In a drone dock's cooler, a cold metal block sits close above a warm air duct. This part fills the space round the block, so that heat and damp air do not pass between them. From the block's centre: the block and the plates under it measure 80 x 85 mm in x and y, the surrounding recess is 110 x 112 mm, and the surfaces above and below are 9 mm apart. M4 screws pass at (±20, ±50). Two 3.4 mm wires lie on the lower surface and leave the stack toward +y at x ±8. The warm side can reach 85 °C. One goes into each of 5,000 docks a year.

The job is insulation and sealing at once, so the part is closed soft foam with some squeeze. It is 11.7 mm tall for a 9 mm space, which compresses it by 23% and takes up the scatter of the parts above and below.

At 109 x 111 mm outside it drops into the recess. The opening is 81 x 86 mm at the top and tapers by 1° toward the foot, so the foam lies within 0.5 mm of the block all round.

The screws get 4.5 mm holes. Two slots, 3.6 mm wide and 5 mm high, start at the foot and run out to the edge, so the wires are not crushed and the foam closes over them.

The slots stop below half height, which a flat die-cut sheet cannot give. The gasket is therefore foamed in a mould that parts at its foot, with drafted walls.

CAD program (OpenSCAD, mm):

```openscad
// Stack gasket.

$fn = 96;

PASS_4 = 4.5;  // clearance hole
PELTIER = 40;
PELTIER_GAP = 5;
COLD_BLOCK = 9.7;
STACK_W = 2 * PELTIER;
STACK_L = 2 * PELTIER + PELTIER_GAP;
STACK_SCREWS = [for (y = [-50, 50], s = [-1, 1]) [s * PELTIER / 2, y]];  // each Peltier plate lies between two screws
COLD_L = 110;
PELTIER_LEADS = [-8, 8];

t = COLD_BLOCK + 2;
taper = 1;
eps = 0.01;
grow = 2 * eps * tan(taper);  // added width where a tapered cutter starts eps early

// Block that narrows upwards, with sharp corners
module slab(w, h, depth) {
    inset = 2 * depth * tan(taper);
    linear_extrude(height = depth, scale = [(w - inset) / w, (h - inset) / h])
        square([w, h], center = true);
}

// Block that narrows upwards, with rounded corners
module rounded_slab(w, h, depth, r) {
    hull()
        for (x = [-1, 1], y = [-1, 1])
            translate([x * (w / 2 - r), y * (h / 2 - r), 0])
                cylinder(h = depth, r1 = r, r2 = r - depth * tan(taper));
}

difference() {
    rounded_slab(COLD_L - 1, 111, t, 2);

    // window for the stack, widest at the top
    translate([0, 0, t + eps])
        mirror([0, 0, 1])
            slab(STACK_W + 1 + grow, STACK_L + 1 + grow, t + 2 * eps);

    // screw holes, widest at the top
    for (p = STACK_SCREWS)
        translate([p[0], p[1], -eps])
            cylinder(h = t + 2 * eps,
                     d1 = PASS_4 - 2 * (t + eps) * tan(taper),
                     d2 = PASS_4 + grow);

    // slots for the Peltier leads
    for (x = PELTIER_LEADS)
        translate([x, STACK_L / 2 + 8, -eps])
            slab(3.6 + grow, 20 + grow, 5 + eps);
}
```
